Under the nose of a small desk robot, this part holds a free-running acetal roller. Take as datum the board's flat underside, straight above the roller's axis. The axis lies 7.9 mm below it and the floor 14.4 mm. The roller is 13 mm across at its middle and has two necks, 1.6 mm in diameter, from 12.65 to 14.95 mm either side of the middle, with 3 mm knobs beyond them. It must go in and out without tools. Two 2.2 mm tapping screws, 6.5 mm long, come down through the 1.6 mm board, 7 mm either side and 8 mm behind the axis; line sensors begin 14.3 mm behind it. The roller presses upward with up to 2.4 N. Yearly need: 10,000.

The floor pushes the roller up, so I let it enter from below into round seats. The load then presses it home, and the clips only hold its own weight.

I mould the part in nylon, which runs well against acetal and can flex. Each arm, 1.8 mm thick at its root, has a 1.85 mm seat and a slit that frees a front jaw 1.4 mm thick. The mouth is 1.1 mm wide, so the jaw springs 0.5 mm as the neck passes. Over its 7 mm length that strains it by 1.5 × 1.4 × 0.5 / 7² = 2 %, which nylon stands. Slides core the seats.

The mounting plate is 1.5 mm thick, but the roller's crown comes within 1.4 mm of the board, so the plate is notched there. Two bosses 6 mm high take the screws, each tied to the rear wall by a rib. The arms end 4.1 mm above the floor.

The part in build123d (millimetres):

```python
"""Nose fork."""

from build123d import *

TAPPER_D = 2.2
TAPPER_PILOT = 1.75
DRAFT = 0.6
TYRE_R = 21
MOTOR_H = 10
BOARD_T, BOARD_TOP = 1.6, TYRE_R - MOTOR_H / 2
BOARD_UNDER = BOARD_TOP - BOARD_T
ROLLER_R = 6.5
ROLLER_AXLE_D = 1.6  # the roller's necks, thin so that it turns lightly under load
ROLLER_PLAY = 0.25
NOSE_HALF, NOSE_ARM_T, NOSE_TOE = 14.7, 1.8, 4.8
NOSE_WALL, NOSE_WALL_H, NOSE_BACK, NOSE_CORNER, NOSE_NOTCH = 1.5, 6, 13.5, 6, (9, 3.5)
NOSE_BOSS, NOSE_BOSS_D, NOSE_RIB = (7, 8), 4.6, 1.2
CLIP_BARB, CLIP_LIP, CLIP_SLIT, CLIP_ROOT, JAW_T, JAW_END = 0.75, 2.4, 1, 2.3, 1.4, 5  # the front jaw springs 0.5 as the axle goes in
NOSE_FRONT = 1.5 * CLIP_SLIT + JAW_T
ROLLER_DROP = BOARD_UNDER - ROLLER_R
BASE = (Align.CENTER, Align.CENTER, Align.MIN)
SIDES = (1, -1)


def rounded(corners):
    """A face through (x, y, radius) corners."""
    with BuildSketch(mode=Mode.PRIVATE) as face:
        with BuildLine():
            Polyline([c[:2] for c in corners], close=True)
        make_face()
        for x, y, radius in corners:
            if radius:
                fillet(face.vertices().sort_by_distance((x, y, 0))[0], radius)
    return face.sketch if face.face().normal_at().Z > 0 else Sketch([-face.face()])


def slot(a, b, width):
    """A round-ended bar between two centres."""
    with BuildSketch(mode=Mode.PRIVATE) as bar:
        SlotCenterPoint(((a[0] + b[0]) / 2, (a[1] + b[1]) / 2), b, width)
    return bar.sketch


def pilot_hole(depth):
    """Pilot for a tapping screw that enters at z = 0."""
    with BuildPart(mode=Mode.PRIVATE) as hole:
        Cylinder(TAPPER_PILOT / 2, depth, align=BASE)
        Cone(TAPPER_D / 2 + 0.1, TAPPER_PILOT / 2, 0.4, align=BASE)
    return hole.part


def nose_outline(inset=0):
    half, back, cut = NOSE_HALF - inset, NOSE_BACK - inset, NOSE_CORNER - 0.6 * inset
    front = -NOSE_TOE - 2 * inset
    return rounded([(-half, front, 0), (half, front, 0), (half, back - cut, 0), (half - cut, back, 0), (cut - half, back, 0), (-half, back - cut, 0)])


def clip_section():
    """The axle's round seat, the slit ahead of it that frees the front jaw, and that jaw's barb and lead-in, in (y, z)."""
    mouth, seat = ROLLER_DROP + CLIP_LIP + 0.9, (ROLLER_AXLE_D + ROLLER_PLAY) / 2
    ledge = ROLLER_DROP + seat
    with BuildSketch(mode=Mode.PRIVATE) as clip:
        with Locations((0, ROLLER_DROP)):
            Circle(seat)
        add(slot((-CLIP_SLIT, CLIP_ROOT), (-CLIP_SLIT, ROLLER_DROP - CLIP_SLIT / 2), CLIP_SLIT))
        Polygon((-seat, ROLLER_DROP - 0.3), (0, ROLLER_DROP), (seat, ROLLER_DROP), (seat, ledge + 0.4), (seat + 0.6, mouth), (-seat - 0.5, mouth),
                (CLIP_BARB - seat, ledge + 0.4), (CLIP_BARB - seat, ledge), (-seat, ledge), align=None)
        fillet(clip.vertices().sort_by_distance((-CLIP_SLIT / 2, ROLLER_DROP - seat, 0))[0], 0.15)
    return clip.sketch


def nose_side():
    """Side view, in (y, z): a slim jaw with its toe ahead of the axle, a low wall behind it."""
    lip = ROLLER_DROP + CLIP_LIP
    return rounded([(-NOSE_FRONT, 0, 0), (NOSE_BACK + 1, 0, 0), (NOSE_BACK + 1, NOSE_WALL_H, 0), (4.2, NOSE_WALL_H, 1), (3.2, lip, 1), (-3.2, lip, 1.5),
                    (-NOSE_TOE, ROLLER_DROP - 0.5, 2), (-NOSE_FRONT - 0.1, JAW_END, 1.5)])


def nose_body():
    """The nose fork before its clips are cored. Origin: on the board, over the roller's axis; +z points to the floor."""
    lip, bosses = ROLLER_DROP + CLIP_LIP, Locations(*[(s * NOSE_BOSS[0], NOSE_BOSS[1]) for s in SIDES])
    with BuildPart(mode=Mode.PRIVATE) as body:
        extrude(nose_outline(), lip, taper=DRAFT)
        extrude(Pos(0, 0, NOSE_WALL) * nose_outline(NOSE_ARM_T), lip, taper=-DRAFT, mode=Mode.SUBTRACT)
        with BuildSketch():  # room for the roller's crown
            with Locations((0, NOSE_NOTCH[1])):
                RectangleRounded(NOSE_NOTCH[0], NOSE_BACK, 2, align=(Align.CENTER, Align.MAX))
        extrude(amount=NOSE_WALL, taper=-3, mode=Mode.SUBTRACT)
        with BuildSketch(Plane.XY.offset(NOSE_WALL)):
            with bosses:
                Circle(NOSE_BOSS_D / 2)
        extrude(amount=NOSE_WALL_H - NOSE_WALL, taper=DRAFT)
        with BuildSketch(Plane.XY.offset(NOSE_WALL)):
            with bosses:
                Rectangle(NOSE_RIB, NOSE_BACK - NOSE_BOSS[1] - NOSE_ARM_T / 2, align=(Align.CENTER, Align.MIN))
        extrude(amount=NOSE_WALL_H - NOSE_WALL, taper=DRAFT)
        extrude(Plane.YZ * nose_side(), NOSE_HALF + 1, both=True, mode=Mode.INTERSECT)
        with bosses:
            add(pilot_hole(NOSE_WALL_H), mode=Mode.SUBTRACT)
    return body.part


with BuildPart() as fork:
    add(nose_body())
    with BuildSketch(Plane.YZ):
        add(clip_section())
    extrude(amount=NOSE_HALF + 1, both=True, mode=Mode.SUBTRACT)

result = fork.part
```
